- Holds the rear bearing on which a walking robot's right hip swings sideways, and hangs that hip from the pelvis. Two a year, used indoors.
- Datum: the swing axis; x toward the robot's middle, y up, z forward.
- Bearing 50 × 65 × 7 mm, from z = −66 to −59. A retaining plate, 88 mm across, closes it in front with six M3 screws on a 38 mm radius.
- Reducer behind, face at z = −80: pilot 88 mm across and 2 mm high, six M4 bolts on a 51 mm radius. Its 80 mm output turns inside this part as far as z = −68.5.
- Pelvis rail above: underside y = 68.5, middle z = −72.5; holes for M4 at x = −8, 6, 34, 48 and for 4 mm dowels at x = −1, 41.
- The leg's case swings up outboard: stay below the line from (−20, 70) to (−55, 20).
- An 8 mm lifting sling attaches near the rail.
- Peak loads: 43 N m about the axis, 490 N on the bearing.

Bearing, reducer and rail have to keep their places to one another, so one block joins all three. At two a year I print it in PETG, then bore the bearing seat and the reducer's register and ream the dowel holes in a jig, because a print alone won't hold those fits.

The body is 100 mm across and 21 mm thick, which fills the space between reducer and retainer. A 2 mm shoulder behind the bearing takes rearward thrust; the retainer takes the forward one.

The head reaches 55 mm inboard but only 16 mm outboard, and slopes down from there to clear the swinging case. If 43 N m tilts it about its inboard edge, the furthest rail screw sees 43 000 × 63 / (7² + 21² + 49² + 63²) = 395 N, and more when the bearing is pulled down as well. The screws therefore go into 8 mm metal inserts, not printed threads. A 10 mm eye under the rail takes the sling.

The part in build123d (millimetres):

```python
"""Right roll bracket."""

import math
from build123d import *

SIDES = {"right": -1, "left": 1}
ROLL_OUT = 30
LEAD = 0.5  # lead-in at seats and shaft ends
GAP = 0.5  # axial room between pieces that turn past each other
SNUG = 0.03
INSERT = {3: 6, 4: 8, 5: 8}  # lengths of the heat-set inserts
BEARINGS = {  # ISO 15: bore, outside, width
    "608": (8, 22, 7), "684": (4, 9, 4), "F686": (6, 13, 5), "687": (7, 14, 5), "688": (8, 16, 5),
    "6002": (15, 32, 9), "6801": (12, 21, 5), "6802": (15, 24, 5), "6804": (20, 32, 7),
    "6806": (30, 42, 7), "6807": (35, 47, 7), "6810": (50, 65, 7)}
CAGE_D = 100
ROLL_SPLIT = -80
BRACKET_FACE = -59
ROLL_BOLT_R = 51
ROLL_LUG_D = 10
OUTPUT_D = 80
OUTPUT_BACK = -68.5
RETAINER_SCREW_R = 38
RAIL, RAIL_Z, RAIL_X = 15, 76, (-72.5, 72.5)
RAIL_SEAT, RAIL_BOLTS = (-55, 16), (-48, -34, -6, 8)  # outboard of the roll axis; the seat ends where the case passes at 30 degrees
RAIL_DOWEL, RAIL_DOWELS, RAIL_DOWEL_DEPTH = (4, 30), (-41, 1), 8  # two locate each roll bracket on rail and deck
SLING_EYE, SLING_AT = 10, (-20, 58)  # the gantry's four slings pass through these and round the rails
CENTRE = ((0, 0),)


def polar(r, angles, centre=(0, 0)):
    return [(centre[0] + r * math.cos(math.radians(a)), centre[1] + r * math.sin(math.radians(a))) for a in angles]


def circle_of(r, count, start=0, centre=(0, 0)):
    return polar(r, [start + 360 * k / count for k in range(count)], centre)


def post(d, z0, z1, at=CENTRE, on=Plane.XY, mode=Mode.ADD):
    with Locations(on), Locations(*[(x, y, (z0 + z1) / 2) for x, y in at]):
        Cylinder(d / 2, abs(z1 - z0), mode=mode)


def bore(d, z0, z1, at=CENTRE, on=Plane.XY):
    post(d, z0, z1, at, on, Mode.SUBTRACT)


def sink(d, mouth, depth, at=CENTRE, on=Plane.XY):
    """A 90 degree countersink, d across at its mouth; depth has the sign of the way in."""
    radii = (d / 2, d / 2 - abs(depth))[::1 if depth > 0 else -1]
    with Locations(on), Locations(*[(x, y, mouth + depth / 2) for x, y in at]):
        Cone(*radii, abs(depth), mode=Mode.SUBTRACT)


def seat(d, mouth, floor, at=CENTRE, on=Plane.XY):
    """A bore with a lead-in."""
    bore(d, mouth, floor, at, on)
    sink(d + 2 * LEAD, mouth, math.copysign(LEAD, floor - mouth), at, on)


def bearing_seat(size, mouth, way, relief, at=CENTRE, on=Plane.XY, sunk=0, play=-SNUG):
    """The seat of an outer ring, and behind it a shoulder that clears the inner ring."""
    d, outside, width = BEARINGS[size]
    floor = mouth + way * (width + sunk)
    seat(outside + play, mouth, floor, at, on)
    bore(round(outside - (outside - d) / 3), floor, floor + way * relief, at, on)


def insert_holes(m, mouth, way, at, on=Plane.XY, extra=2):
    bore(m + 1, mouth, mouth + way * (INSERT[m] + extra), at, on)


def slab(sketch, z0, z1, on=Plane.XY, mode=Mode.ADD):
    extrude(on.offset(min(z0, z1)) * sketch, abs(z1 - z0), dir=on.z_dir, mode=mode)


def outline(points, radius=0):
    area = sum(a[0] * b[1] - a[1] * b[0] for a, b in zip(points, [*points[1:], points[0]]))
    with BuildSketch() as s:
        Polygon(*points[::1 if area > 0 else -1], align=None)
        if radius:
            fillet(s.vertices(), radius)
    return s.sketch


ROLL_BOLTS = circle_of(ROLL_BOLT_R, 6, 30)
ROLL_PILOT = (OUTPUT_D + 8, 2)
RETAINER_SCREWS = circle_of(RETAINER_SCREW_R, 6)


def sling_eye(s):
    return s * SLING_AT[0], SLING_AT[1]


def on_rail_seat(s, places):
    return [(RAIL_X[0], s * x) for x in places]


s = SIDES["right"]

top = RAIL_Z - RAIL / 2
head = [(RAIL_SEAT[0], top), (RAIL_SEAT[1], top), *polar(CAGE_D / 2, (ROLL_OUT, 180)), (RAIL_SEAT[0], top / 2)]
with BuildPart() as p:
    post(CAGE_D, ROLL_SPLIT, BRACKET_FACE)
    post(ROLL_LUG_D, ROLL_SPLIT, BRACKET_FACE, ROLL_BOLTS)
    slab(outline([(s * x, y) for x, y in head]), ROLL_SPLIT, BRACKET_FACE)
    bore(OUTPUT_D + 2, ROLL_SPLIT, OUTPUT_BACK + GAP)
    seat(ROLL_PILOT[0], ROLL_SPLIT, ROLL_SPLIT + ROLL_PILOT[1] + GAP)
    bearing_seat("6810", BRACKET_FACE, -1, 2)  # its shoulder takes the hip's rearward thrust, the retainer the forward one
    insert_holes(3, BRACKET_FACE, -1, RETAINER_SCREWS, extra=1)
    insert_holes(4, ROLL_SPLIT, 1, ROLL_BOLTS, extra=3)
    insert_holes(4, top, -1, on_rail_seat(s, RAIL_BOLTS), Plane.ZX, extra=5)
    bore(RAIL_DOWEL[0], top, top - RAIL_DOWEL_DEPTH, on_rail_seat(s, RAIL_DOWELS), Plane.ZX)
    bore(SLING_EYE, ROLL_SPLIT, BRACKET_FACE, [sling_eye(s)])

result = p.part
```
